A coffee machine's swinging milk spout is moulded in polypropylene, and its lower end needs a bright, hard cover that wipes clean.

What the spout offers, measured down from its shoulder:
- shoulder 18 mm across, with which the cover should be flush;
- below it a core 16.96 mm across;
- at 40.5 mm (±0.26 mm) the square back of a snap bead 17.62 mm across, with a tapered lead-in below.

The cover goes on from below by hand, clicks home and stays. It carries no load and seals nothing; a gap at the shoulder must stay hardly visible. Hot milk and steam run inside the spout, and it is wiped daily. Fewer than one in a few hundred may fail to click in. 200,000 a year.

A plain piece of tube is enough, because the spout already has the shoulder and the bead. I take stainless steel 304, 18 mm outside with a 0.5 mm wall: flush with the shoulder, and bright without a coating that could wear off.

Its 17 mm bore would be only 0.04 mm loose on a core of 16.96 mm. The moulded core and the tube's bore each vary by about 0.1 mm, together usually 0.14 mm, so about one sleeve in five would bind on that core before it clicks. I therefore ask the spout's designer to bring the core down to 16.8 mm, with the bead left as it is: 0.2 mm of play covers even the worst pair. The sleeve can then sit 0.1 mm off centre, which hardly shows at the shoulder.

The length needs the thought. Cut to 40.5 mm, half of the sleeves would be too long to pass the bead. I cut it to 40.2 mm, which leaves 0.3 mm. The spout varies by 0.26 mm and a sawn length by about 0.15 mm; together that is usually within 0.30 mm, and 0.41 mm at the very worst. So, with the slimmer core, about one in 700 won't click and is swapped. More room would show as a gap.

The bead bites 0.31 mm behind the sleeve's end, and still 0.21 mm on the slack side when the sleeve is pushed over. Sawing and tumbling finish it, and the tumbling takes off the burrs that would scrape the bead.

The model, in FreeCAD:

```python
"""Spout sleeve. It stands on its lower end at z = 0; its upper end goes against the spout's shoulder."""

import FreeCAD as App
import Part
from FreeCAD import Vector

SNAP_ROOM = 0.3  # lets the sleeve pass the spout's bead
SPOUT_D = 18
SLEEVE_WALL = 0.5  # leaves a 17 mm bore, 0.2 mm loose on a spout core of 16.8 mm
SLEEVE_Z = (160, 200.5)  # the bead's back and the shoulder, as heights over the table
SLEEVE_L = SLEEVE_Z[1] - SLEEVE_Z[0] - SNAP_ROOM

outer = Part.makeCylinder(SPOUT_D / 2, SLEEVE_L)
bore = Part.makeCylinder(SPOUT_D / 2 - SLEEVE_WALL, SLEEVE_L + 2, Vector(0, 0, -1))
sleeve = outer.cut(bore)

result = sleeve
Part.show(result)
```
